- Outlet of a hand-aimed air nozzle in a cleanroom air shower. It closes the front of a hollow ball and forms the jet.
- Jet: 64 m³/h at 25 m/s, from 375 Pa inside the ball.
- Datum: centre of the ball, measured toward the chamber; mm.
- The ball is 122 in outside diameter, of 0.91 stainless sheet. Its open front edge lies on a cone that rises 25° from the plane through the centre and has its apex there.
- The ball tilts 30° every way in a socket edge that lies 61.1 from the centre. The joint with the ball passes under this edge and must not catch.
- With the nozzle straight, the hole for the jet must lie behind the socket's face at 25.
- People see it and wipe it with 70% isopropanol.
- Quantity: 2400 a year.

The jet sets the bore: 64 / 3600 / 25 = 0.00071 m², which is a jet of 30 mm. Past the edge of a pierced hole behind so blunt a cone, the air draws together to about 0.7 of the hole's area. A 30 mm hole would therefore pass only about 45 m³/h from 375 Pa. So the bore is 36 mm (0.00071 / 0.7 = 0.00102 m²), and the tip is 40 in diameter to leave room for it.

From the ball's edge a funnel runs inward at the same 25°, so its back lies flat on that edge for welding. The rim is 109.6 in diameter. Its front corner is then 60.9 from the centre, just inside the 61 radius of the ball, and with the weld polished it passes under the socket.

The funnel ends in a rounded valley, from which a cone of 40° rises to the outlet. Behind, this cone narrows toward the bore and leads the air into it. Its tip is 19.6 ahead of the centre, 5.4 below the socket's face. A flat ring round the tip lets the bore be pierced square. The valley has a 4 mm radius in front, so a cloth reaches its bottom.

The part is drawn in two steps from 0.91 sheet of 304, like the ball, so the two weld evenly. At 2400 a year a draw tool pays; laser-cut discs save a blanking die.

CAD program (OpenSCAD, mm):

```openscad
// Nozzle spout.

$fn = 180;

THIN = 0.91;
NOZZLE_FLANGE = 150;
NOZZLE_BORE = 36;  // past its edge the air draws together to a jet of 30
BALL_MOUTH = 25;
SPOUT_RIM = 109.6;
SPOUT_TIP = 40;
SPOUT_FOOT = 30;
SPOUT_SLOPE = 40;
SPOUT_RADII = [2, 4];  // inside radii of the bends at the tip and in the valley

function polar(radius, degrees) = radius * [cos(degrees), sin(degrees)];

// The back of the spout as it is drawn: tip, cone, valley, and the funnel that runs on past the ball's mouth.
function spout_line() =
    let (
        valley = polar(SPOUT_FOOT, BALL_MOUTH),
        tip = valley.y + (valley.x - SPOUT_TIP / 2) * tan(SPOUT_SLOPE)
    )
    [[0, tip], [SPOUT_TIP / 2, tip], valley, polar(NOZZLE_FLANGE / 2, BALL_MOUTH)];

// The space behind the sheet, with its bends rounded.
module behind() {
    depth = 10;
    valley_r = SPOUT_RADII[1] + THIN;
    offset(r = SPOUT_RADII[0]) offset(delta = -SPOUT_RADII[0])
        offset(r = -valley_r) offset(delta = valley_r)
            polygon(concat(
                spout_line(),
                [[polar(NOZZLE_FLANGE / 2, BALL_MOUTH).x, -depth], [0, -depth]]
            ));
}

// Section of the folded sheet, from the bore to the rim.
module section() {
    intersection() {
        difference() {
            offset(r = THIN) behind();
            behind();
        }
        translate([NOZZLE_BORE / 2, 0])
            square([(SPOUT_RIM - NOZZLE_BORE) / 2, NOZZLE_FLANGE / 2]);
    }
}

module spout() {
    rotate_extrude() section();
}

spout();
```
